Joins a cart's rigid rear axle to one of two longitudinal beams above it.

- The axle's top is flat and 130 mm wide, and runs across the cart.
- The beam crosses it at a right angle. It is 120 mm wide, with lower corners rounded to 20 mm, so 80 mm of its underside is flat.
- Beam and axle top are 25 mm apart.
- Load: 115 kN downward at crane set-down.
- It is joined to the axle first. The axle is then stress relieved and its bores ground, and only after that is this part joined to the beam.
- Needed: 120 a year.

This is a spacer that must carry load and offer good welds. A plain block of S355, 160 x 120 x 25 mm, does both. The 25 mm is a stock plate thickness, so both bearing faces stay as rolled and only the outline is flame cut.

Along the beam it measures 160, so it stands 15 mm beyond the axle on each side and leaves a corner underneath for a fillet. Across the beam it measures 120, the same as the beam, whose rounded corners form a natural groove for the weld.

Direct pressure is low: 115 kN on the 130 x 80 mm where flat meets flat is 11 MPa. The block also keeps the last welds 25 mm away from the finished axle, so less of their heat reaches it.

The part in CadQuery (millimetres):

```python
"""Axle pad."""

import cadquery as cq

DECK_TOP = 550
DECK_T = 12
UNDER = DECK_TOP - DECK_T
WHEEL_R = 250
BEAM_H = 160
BEAM_BOTTOM = UNDER - BEAM_H
KNUCKLE_H = 92
THRUST_WASHER_T = 7.5
THRUST_COLLAR_T = 10
THRUST_LAND = 1.5
THRUST_SINK = 2
THRUST_H = THRUST_WASHER_T + THRUST_LAND + THRUST_COLLAR_T - THRUST_SINK
AXLE_T = 40
AXLE_PAD = (160, 120)
AXLE_ROOF = WHEEL_R + KNUCKLE_H / 2 + THRUST_H
AXLE_TOP = AXLE_ROOF + AXLE_T

result = cq.Workplane("XY").box(*AXLE_PAD, BEAM_BOTTOM - AXLE_TOP, centered=(True, True, False))
```
